- A bare conductor that also helps to hold up a free-standing solar circuit.
- Datum: centre of a capacitor's lead end; z rearward along its axis, x toward its plus lead, y down, in mm.
- Near end: the capacitor's 0.8 plus lead, bent to run along z at (5.25, −1.6), but only as far as z = 10.
- Far end: two upright 0.8 wires at x = 5.25, crossing at z = 24.7 and 25.5. Both must be joined to it.
- It shares about 18 g with a second conductor, so it carries 0.09 N, acting at about z = 33.
- Current: up to 0.17 A in short bursts.
- Joined by hand with an iron; visible, and touched by learners.
- 50 a year.

The capacitor's lead stops 15 mm short of the uprights, so a separate wire bridges the gap. It must keep its shape as well as conduct, which is why I use brass and not soft copper: copper is no less stiff, but when soft it takes a set far sooner. It is tinned, so it solders quickly.

At 0.8 mm it matches the leads that it joins. The load bends it most where the lap ends, at z = 10: 0.09 N × 23 mm = 2.1 N·mm. The section modulus is 0.05 mm³, so the stress is about 41 MPa, which brass wire bears easily.

It is a straight piece, 23.5 mm long, and needs only cutting, deburring and filing round at its far end. It lies at x = 6.05, one wire's thickness outside the lead and the uprights, so it touches all three along their sides. From z = 3.5 it covers the whole straight end of the lead, nearly 6 mm, which gives a long soldered lap. A 31 mm wire would run on 9 mm past the last upright. That stub would join nothing, and its raw cut end could prick a learner's finger. So the wire ends at z = 27, which leaves 1.1 mm beyond the last upright for the solder, and that end is filed round, to a radius of 0.3 mm.

CAD program (CadQuery, mm):

```python
"""Plus bus."""

from math import cos, radians
import cadquery as cq

CAP_PITCH = 7.5
CAP_LEAD = 0.8
MAST_AT = (2, 91.8, 36.5)
MAST_TWIST = 30
HALF_PITCH = CAP_PITCH / 2
BUS_SPREAD = HALF_PITCH * cos(radians(MAST_TWIST)) + CAP_LEAD
BUS_FROM, BUS_TO = 3.5, 27  # ends just past the last upright
BUS_END_R = 0.3  # far end filed round, since learners touch it
PLUS_BUS_AT = (MAST_AT[0] + BUS_SPREAD, -1.6)

result = (
    cq.Workplane("XY", origin=(*PLUS_BUS_AT, BUS_FROM))
    .circle(CAP_LEAD / 2)
    .extrude(BUS_TO - BUS_FROM)
    .faces(">Z")
    .edges()
    .fillet(BUS_END_R)
)
```
